We need a small post to hold a rubber sleeve under a clutch plate. The sleeve is the rest stop for a swinging shoe and rubs in the shoe's groove to damp chatter.

The plate is 3.2 mm thick, with a 4.1 mm hole. From its underside down, the rubber sleeve is 4.8 mm long, with a 5.2 mm bore and 9.5 mm outside. The groove's floor is 5.5 mm down, and the shoe's top face 1 mm down. About 4 mm is free above the plate.

The shoe rests on the rubber with 25 N, sideways. The rubber must stay on without glue. The unit spins at up to 8,500 rpm in a hot, dusty case. Three go in each clutch: 300,000 a year.

The load is small. The 25 N acts about 2.9 mm below the plate, so a 4 mm spigot sees 73/6.3 = 12 MPa. Ease of making decides the rest.

I cold head the pin from C10C wire, with no cutting, and phosphate it. The post is 5.5 mm across, which stretches the rubber's bore by 0.3 mm and holds it without glue. It is 4.8 mm long, like the rubber, and so stops 0.7 mm short of the groove's floor. A 0.4 mm chamfer starts the rubber.

The step from 5.5 to 4 mm is the shoulder that seats on the plate while the tail is riveted. The riveted head is 6 mm across and 0.5 mm high, ample for a pin that is pushed sideways and hardly pulled.

The part in CadQuery (millimetres):

```python
"""Damper pin."""

import math

import cadquery as cq

PLATE_T = 3.2
POST_HEAD_D = 6
POST_HEAD_H = 0.5
POST_D, POST_SPIGOT = 5.5, 4
DAMPER_L = 4.8


def rivet_tail(spigot, head_d, head_h, riveted):
    """The end of a pin that passes through the drive plate: as riveted, or straight with the same volume."""
    tail = (
        cq.Workplane("XY")
        .circle(spigot / 2)
        .extrude(PLATE_T)
        .faces(">Z")
        .workplane()
        .circle(head_d / 2)
        .extrude(head_h)
        .faces(">Z")
        .edges()
        .fillet(0.7 * head_h)
    )
    if riveted:
        return tail
    length = tail.val().Volume() / (math.pi * (spigot / 2) ** 2)
    return cq.Workplane("XY").circle(spigot / 2).extrude(length)


riveted = True

tail = rivet_tail(POST_SPIGOT, POST_HEAD_D, POST_HEAD_H, riveted)
pin = (
    cq.Workplane("XY")
    .circle(POST_D / 2)
    .extrude(-DAMPER_L)
    .faces("<Z")
    .edges()
    .chamfer(0.4)
    .union(tail)
)

result = pin
```
